A small gearmotor rolls the camera head of a pipe crawler. The piece to design sits on the motor's shaft and drives the head's gear. Distances run from the motor's mounting face.
- Motor shaft: 3 mm, with a flat that leaves 2.5 mm. The flat starts at 7.5 mm, the shaft ends at 12 mm.
- Driven gear: module 0.5, 35 teeth, 20 degrees, from 7.5 to 11 mm; its axis is 13 mm from the motor's.
- Support: a sintered bush, 5 mm bore when fitted and 3 mm long, from 11.2 to 14.2 mm. The gearhead's own bearing must be spared the tooth force.
- Room round the teeth: 10.5 mm in diameter.
- Torque: 0.32 N m when the head's clutch slips, or up to a fifth more. Speed: about 12 rpm, both ways.
- Greased, in dry gas; 150 a year.

The 13 mm centre distance at module 0.5 calls for 52 teeth in all, so this gear has 17. That is also the fewest that a 20 degree hob cuts without undercut.

At a pitch radius of 4.25 mm the highest torque, 1.2 x 0.32 = 0.384 N m, makes 0.384/0.00425 = 90 N at the tooth. The piece is turned and hobbed in 16MnCr5, then case-hardened, and ground on its journal. Its D-shaped bore is drilled small at first, and wire-eroded to size after hardening.

Gear and journal are one piece, 6.5 mm long. The 3.5 mm face matches the driven gear, and the journal starts right beside it, so the bush takes the tooth force close to where it arises. Its 4.96 mm diameter leaves 0.04 mm of play.

The bore is D-shaped all through, 0.04 mm over the shaft, so that the flat turns the gear and retaining compound can fill the gap. The round part of the shaft stops it at 7.5 mm. The journal's wall is still 0.96 mm.

CAD program (CadQuery, mm):

```python
"""Roll pinion. Its journal turns in a sintered bush, whose bore is H7 once it is pressed in.

z = 0 is the teeth's face toward the motor, 7.5 mm from the motor's mounting face; +z points away from the motor.
"""

from math import acos, cos, pi, radians, sin, sqrt, tan
import cadquery as cq

EDGE = 0.3
PLAY = 0.04
FINE_MODULE = 0.5
SMALL_TEETH = 17
SMALL_W = 3.5
SMALL_JOURNAL, PINION_BUSH, SERVO_SHAFT = (5, 3), (5, 7, 3), (3, 2.5, 12)


def d_shape(d, across, play=0.0):
    """A round with one flat, which faces +x."""
    r, x = (d + play) / 2, across - d / 2 + play / 2
    y = sqrt(r**2 - x**2)
    return cq.Workplane("XY").moveTo(x, -y).lineTo(x, y).threePointArc((-r, 0), (x, -y)).close()


def backlash(module):
    return 0.08 * module


def flank(module, teeth):
    """(radius, half angle of the tooth) from root to tip of a 20 degree involute."""
    pitch, involute = module * teeth / 2, lambda a: tan(a) - a
    base, root, tip = pitch * cos(radians(20)), pitch - 1.25 * module, pitch + module
    half = (pi * module / 2 - backlash(module)) / (2 * pitch) + involute(radians(20))
    return [(r, half - involute(acos(min(base / r, 1)))) for r in (root + (tip - root) * k / 5 for k in range(6))]


def gear(module, teeth):
    """The outline of a spur gear with a tooth on +x."""
    steps = flank(module, teeth)
    outline = cq.Workplane("XY")
    for a in (2 * pi * k / teeth for k in range(teeth)):
        rise, fall = ([(r * cos(a + s * h), r * sin(a + s * h)) for r, h in steps] for s in (-1, 1))
        after = a + 2 * pi / teeth - steps[0][1]
        outline = (
            outline.spline(rise)
            .lineTo(*fall[-1])
            .spline(fall[::-1])
            .lineTo(steps[0][0] * cos(after), steps[0][0] * sin(after))
        )
    return outline.close()


SMALL_L = SMALL_W + SMALL_JOURNAL[1]
ROLL_PINION_JOURNAL_D = PINION_BUSH[0] - PLAY

journal = cq.Workplane("XY").circle(ROLL_PINION_JOURNAL_D / 2).extrude(SMALL_L).faces(">Z").edges().chamfer(EDGE)

result = (
    gear(FINE_MODULE, SMALL_TEETH)
    .extrude(SMALL_W)
    .union(journal)
    .cut(d_shape(*SERVO_SHAFT[:2], PLAY).extrude(SMALL_L))
)
```
